- First section of the air actuator on a glove's little finger: it brings air in and bends the knuckle. 30,000 a year.
- Axis 12 mm above the cloth. Distances run forward from the root anchor.
- Inlet: goes over a plastic stem, 5.7 mm in diameter, from -5.2 to +1.8 mm. The end wall of a cover closes round it from -1.5 to +0.5 mm, with an eye of 7.2 mm.
- First clip: at 21 mm, with a round eye of 10.7 mm, 7 mm long. The stretch before it stays flat.
- Second clip: the same eye, 18.3 mm further along the curved cloth at rest, or 18.5 mm along the two tangents. The finger bends between the two clips, from straight to 45°, and should rest at 27°.
- The next section starts 3.3 mm behind the second clip's middle, with a socket of 9.3 mm bore. The joint must be airtight and set the angle about the axis.
- Air: +105 to -55 kPa. About 10.3 N of push is wanted at rest, for a moment of 107 N mm about a hinge 10.4 mm below the axis.
- At most 16 mm across.

To push with 10.3 N at 105 kPa, the folds need a mean area of about 98 mm². Crests of 15.5 mm and valleys of 9.4 mm, both measured outside, have a mean diameter of 11.85 mm at the middle of the wall. That makes 110 mm², which pushes with 11.6 N. Each stretch has four folds. The bending one is moulded at its 27° rest, so that suction and pressure share the stroke.

Soft PVC of 80 Shore A lets the folds move at these pressures. Blow moulding forms them without a core, which couldn't be drawn through the valleys. The mean wall is 0.6 mm. The crests blow thinnest and must be measured, since suction could cave them in.

The inlet is a plain 7 mm tube with a 5.8 mm bore, which leaves a thin cement line on the stem. A 10.5 mm neck sits in the first clip. The front end is a 9.4 mm spigot, 0.1 mm over the socket's bore, with a 0.5 mm flat to clock it. Its end wall keeps it round while it is pressed in, and a 6 mm hole lets the air through.

CAD program (CadQuery, mm):

```python
"""Little bellows."""

import math
import cadquery as cq

ROOT, LENGTH = (21, 0), (18.5, 27)
RISE = 12
CREST, VALLEY, FOLDS = 15.5, 9.4, 4
WALL, FOLD_ROUND = 0.6, 0.55  # the mean wall, and the radius of its middle
SOCKET_AT, BUTT, LAP_FIT, KEY, SPIGOT_BORE = -3.3, 2.5, 0.1, 0.5, 6  # a lap, from the middle of its clip; its interference and its flat
SHOULDER_FROM, SHOULDER_TO = 2.3, 3.2  # where the inlet flares to the first fold
NECK = VALLEY - LAP_FIT + 2 * WALL
CLIP_LONG = 7
SNAP_PLAY = 0.1
FORK_AT = -8
FORK_THICK = 3
COLLAR_THICK = 1.2
TUBE = 7
COLLAR_FACE = FORK_THICK / 2 + SNAP_PLAY + COLLAR_THICK
INLET_AT = FORK_AT + COLLAR_FACE


def bend_radius(span):
    pitch, curl = span
    return (pitch - CLIP_LONG) / 2 / math.tan(math.radians(curl / 2))


def on_bend(span, share):
    """A place on the cloth, so far along from one clip's front face to the next clip's rear face."""
    pitch, curl = span
    if not curl:
        return cq.Location((0, CLIP_LONG / 2 + (pitch - CLIP_LONG) * share, 0))
    radius = bend_radius(span)
    return cq.Location((0, CLIP_LONG / 2, -radius), (1, 0, 0), -curl * share) * cq.Location((0, 0, radius))


def step(span):
    """From one clip's foot to the next."""
    return on_bend(span, 1) * cq.Location((0, CLIP_LONG / 2, 0))


def chain(spans):
    """The places of a row of feet."""
    places = [cq.Location((0, 0, 0))]
    for span in spans:
        places.append(places[-1] * step(span))
    return places


def shoulder(inset):
    return [(NECK / 2 - inset, BUTT + (WALL - inset) / 3), (VALLEY / 2 - inset, -SOCKET_AT - inset / 3)]


def rear_shoulder(inset):
    return [(r, -along) for r, along in reversed(shoulder(inset))]


def inlet(inset):
    return [
        (0, INLET_AT),
        (TUBE / 2 - inset, INLET_AT),
        (TUBE / 2 - inset, SHOULDER_FROM + inset / 3),
        (VALLEY / 2 - inset, SHOULDER_TO + inset / 3),
    ]


def spigot(inset):
    """Its end wall keeps it round while it is pushed home."""
    return [
        (VALLEY / 2 - inset, BUTT - 0.4 - inset / 2),
        (VALLEY / 2 - 0.4 - inset / 2, BUTT - inset),
        (0, BUTT - inset),
    ]


def fold_faces(span, inset):
    """Each crest and each valley is a ring of round section, square to the bent axis, and straight flanks join them."""
    pitch, curl = span
    half = (math.radians(curl) * (bend_radius(span) + RISE) if curl else pitch - CLIP_LONG) / 2 / FOLDS
    across = (CREST - VALLEY) / 2 - 2 * FOLD_ROUND
    slope = math.atan2(across, half) + math.asin(2 * FOLD_ROUND / math.hypot(half, across))
    faces, rims = [], []
    for k in range(2 * FOLDS + 1):
        out = 1 if k % 2 else -1
        place = on_bend(span, k / 2 / FOLDS) * cq.Location((0, 0, RISE))
        centre = ((CREST if k % 2 else VALLEY) - WALL) / 2 - out * FOLD_ROUND
        radius = FOLD_ROUND + out * (WALL / 2 - inset)
        start, end = -slope * (k > 0), slope * (k < 2 * FOLDS)
        first, middle, last = [
            (centre + out * radius * math.cos(a), radius * math.sin(a))
            for a in (start, (start + end) / 2, end)
        ]
        ring = (
            cq.Workplane("XY")
            .moveTo(0, first[1])
            .lineTo(*first)
            .threePointArc(middle, last)
            .lineTo(0, last[1])
            .close()
            .revolve(360, (0, 0, 0), (0, 1, 0))
        )
        faces.append(ring.faces("%TORUS").val().moved(place))
        rims += [
            cq.Edge.makeCircle(r).moved(place * cq.Location((0, s, 0), (1, 0, 0), -90))
            for r, s in (first, last)
        ]
    return faces + [cq.Face.makeRuledSurface(a, b) for a, b in zip(rims[1::2], rims[2::2])]


def neck_faces(profile):
    """A neck about its own axis, open where it meets the folds."""
    neck = cq.Workplane("XY").polyline(profile).close().revolve(360, (0, 0, 0), (0, 1, 0))
    return [face for face in neck.faces().vals() if abs(abs(face.Center().y) - CLIP_LONG / 2) > 1e-4]


def flat(place, radius, rear):
    """What a lap's flat takes off below the axis; the flat clocks each length to the last."""
    corner = cq.Location((-NECK / 2, rear, RISE - radius + KEY - NECK))
    return cq.Solid.makeBox(NECK, -SOCKET_AT - rear, NECK).moved(place * corner)


def bellows_body(spans, inset=0):
    """What the outside or the inside of a length encloses."""
    places, valley = chain(spans), VALLEY / 2 - inset
    behind = [(0, -CLIP_LONG / 2), (valley, -CLIP_LONG / 2)]
    ahead = [(valley, CLIP_LONG / 2), (0, CLIP_LONG / 2)]
    necks = [
        [*inlet(inset), *ahead],
        *[[*behind, *rear_shoulder(inset), *shoulder(inset), *ahead]] * (len(spans) - 1),
        [*behind, *spigot(inset)],
    ]
    faces = [face.moved(place) for place, span in zip(places, spans) for face in fold_faces(span, inset)]
    for place, neck in zip(places, necks):
        faces += [face.moved(place * cq.Location((0, 0, RISE))) for face in neck_faces(neck)]
    body = cq.Solid.makeSolid(cq.Shell.makeShell(faces)).fix()
    return cq.Workplane(obj=body).cut(flat(places[-1], valley, SOCKET_AT - inset))


def spigot_end(spans):
    return chain(spans)[-1] * cq.Location((0, BUTT, RISE))


def bellows(spans):
    """A blown length with four folds to each span.

    Lengths are pressed together and solvent-welded, and then a clip snaps on over each lap"""
    skin, room = (bellows_body(spans, inset) for inset in (0, WALL))
    bore = cq.Workplane("XZ").circle(SPIGOT_BORE / 2).extrude(2 * WALL, both=True)
    return skin.cut(room).cut(bore.val().moved(spigot_end(spans)))


result = bellows([ROOT, LENGTH])
```
